A grease pump's control panel needs a coloured face that frames its display, lamps and keys. It sticks onto a clear membrane, 0.15 mm thick, which already seals the panel. Both lie in a recess of 75.8 x 83.8 mm, 0.7 mm deep, with 5.4 mm corners.

The panel's windows, in mm from the recess's centre, x to the right and y up:

- Display: 42 x 15 at (-10, 24.5).
- Lamps, 3.4 across: x 27.5 at y 31.5, 19.5, 7.5, -4.5 and -16.5; x -28 at y 5, -5.5, -11.5 and -17.5; x -6.5 at y 5 and -11.5.
- Keys, 10.5 x 9: y -28 at x ±8 and ±23.

Fingers press the keys through the membrane. The panel is washed with pressure jets and works outdoors at -20 to 60 °C. Make it for 2,000 pumps a year.

The membrane does the sealing, so this face can be open wherever something has to be seen or pressed. I cut it from 0.4 mm PET sheet on a steel-rule die, which makes the outline and all sixteen openings in one stroke.

The openings match the panel's windows. Over the keys this matters most: the finger bends only the 0.15 mm membrane, not a further 0.4 mm of sheet.

Membrane and overlay together are 0.55 mm thick in a recess of 0.7 mm. The edge therefore lies 0.15 mm below the panel, where a wash jet can't easily lift it.

The outline is 75 x 83 mm, which leaves 0.4 mm all round for placing it by hand. Corners of 5 mm radius peel less readily than sharp ones. At least 6.5 mm of sheet remains between any opening and the outer edge, as a border for the adhesive.

The model, in build123d:

```python
"""Overlay."""

from build123d import *

CUT = Mode.SUBTRACT
OVERLAY_T = 0.4
OVERLAY = (75, 83)
DISPLAY_AT, DISPLAY = (-10, 24.5), (42, 15)
LAMPS = [(27.5, 31.5 - 12 * i) for i in range(5)] + [(-28, y) for y in (5, -5.5, -11.5, -17.5)] + [(-6.5, 5), (-6.5, -11.5)]
KEYS = [(x, -28) for x in (-23, -8, 8, 23)]
KEY = (10.5, 9)


def panel_openings():
    with Locations(DISPLAY_AT):
        RectangleRounded(*DISPLAY, 1)
    with Locations(*LAMPS):
        Circle(1.7)
    with Locations(*KEYS):
        RectangleRounded(*KEY, 1.5)


with BuildPart() as overlay:
    with BuildSketch():
        RectangleRounded(*OVERLAY, 5)
    extrude(amount=OVERLAY_T)
    with BuildSketch():
        panel_openings()
    extrude(amount=OVERLAY_T, mode=CUT)

result = overlay.part
```
